- The frame inside a robot's head: it holds two cameras in line for depth vision, and carries the head's shell.
- Datum: middle of the neck's nodding axis.
- Neck bracket: a flat top 34 mm above the datum, with two M4 screws from below, 12 mm either side.
- Cameras: 28 x 28 mm backs, 71 mm ahead, 80 mm up and 38 mm either side. Each has two M3 threads 9 mm either side of its centre, and a cable leaving from the middle of its back.
- Rear shell: two M3 screws from behind, 48 mm behind the datum, 66 mm up and 14 mm either side.
- Cameras' cable: 4 mm thick, rises from the neck 29 mm to the right of the datum.
- Load: about 1 kg of head, nodding at 90 deg/s.
- Dry and indoors. One per robot, 20 robots a year.

Three flat faces are wanted: one in front, one below and one behind. A strip of 4 mm 5052 sheet bent twice into a channel gives all three in one piece, and both cameras share one face, so they cannot drift apart as they could on two brackets. The bends have an inside radius of 6 mm, since 5052-H32 this thick wants about 1.5 times its thickness; at 4 mm they would be 2 mm too tight, and the sheet might crack on the outside.

The front leg is 104 mm wide, which just covers both camera backs, and ends 4 mm above them. Behind it the strip narrows to 44 mm: the neck's and shell's screws need no more, and the cameras' cable rises past its edge with 5 mm to spare.

The M4 and M3 threads are cut straight into the sheet, so no nuts are needed inside the head. Each camera has a 7 mm hole behind it for its cable. All holes are drilled after bending, so their positions do not depend on how the sheet stretches.

The part in build123d (millimetres):

```python
"""Camera bar."""

from build123d import *

CLEAR = {2: 2.4, 2.5: 2.9, 3: 3.4, 4: 4.5, 5: 5.5}
BAR_T, BAR_R, BAR_HALF, BAR_FRONT, BAR_BACK, BAR_TOP, BAR_TAIL = 4, 6, 52, -71, 48, 98, 76  # BAR_R: inside the bends, 1.5 times the thickness
CAMERA_X = 38
CAMERA_Z = 80
CAMERA_SCREW = 9
SKULL_SCREWS = [(-14, 66), (14, 66)]
SWING_RISE = 34
SWING_SCREW = 12
Y = Vector(0, 1, 0)
Z = Vector(0, 0, 1)
FAR = 500


def rod(at, way, d, length):
    return Solid.make_cylinder(d / 2, length, Plane(at, z_dir=way))


def block(x0, x1, y0, y1, z0, z1):
    return Solid.make_box(abs(x1 - x0), abs(y1 - y0), abs(z1 - z0), Plane((min(x0, x1), min(y0, y1), min(z0, z1))))


def drill(spots, d, depth=FAR, way=-Z):
    """Holes in the piece that is being built. A hole at a thread's major diameter is tapped."""
    add([rod(p, way, d, depth) for p in spots], mode=Mode.SUBTRACT)


HEAD_SCREWS = [(x, BAR_BACK, z) for x, z in SKULL_SCREWS]


def folded(path, t, radius, width):
    """A strip of sheet along x, bent at the corners of a path in y and z that runs through the middle of the sheet."""
    with BuildPart() as sheet:
        with BuildSketch(Plane.YZ):
            with BuildLine() as middle:
                FilletPolyline(*path, radius=radius + t / 2)
            trace(middle.line, line_width=t)
        extrude(amount=width / 2, both=True)
    return sheet.part


CAMERA_SCREWS = [(s * CAMERA_X + k * CAMERA_SCREW, CAMERA_Z) for s in (1, -1) for k in (1, -1)]

t, floor = BAR_T, SWING_RISE + BAR_T / 2
with BuildPart() as bar:
    add(folded([(BAR_FRONT + t / 2, BAR_TOP), (BAR_FRONT + t / 2, floor), (BAR_BACK - t / 2, floor), (BAR_BACK - t / 2, BAR_TAIL)], t, BAR_R, 2 * BAR_HALF))
    add([block(s * 22, s * FAR, BAR_FRONT + 24, FAR, 0, FAR) for s in (1, -1)], mode=Mode.SUBTRACT)
    drill([(s * SWING_SCREW, 0, SWING_RISE) for s in (1, -1)], 4, t, Z)
    drill([(x, BAR_FRONT, z) for x, z in CAMERA_SCREWS], CLEAR[3], t, Y)
    drill([(s * CAMERA_X, BAR_FRONT, CAMERA_Z) for s in (1, -1)], 7, t, Y)
    drill(HEAD_SCREWS, 3, t, -Y)

result = bar.part
```
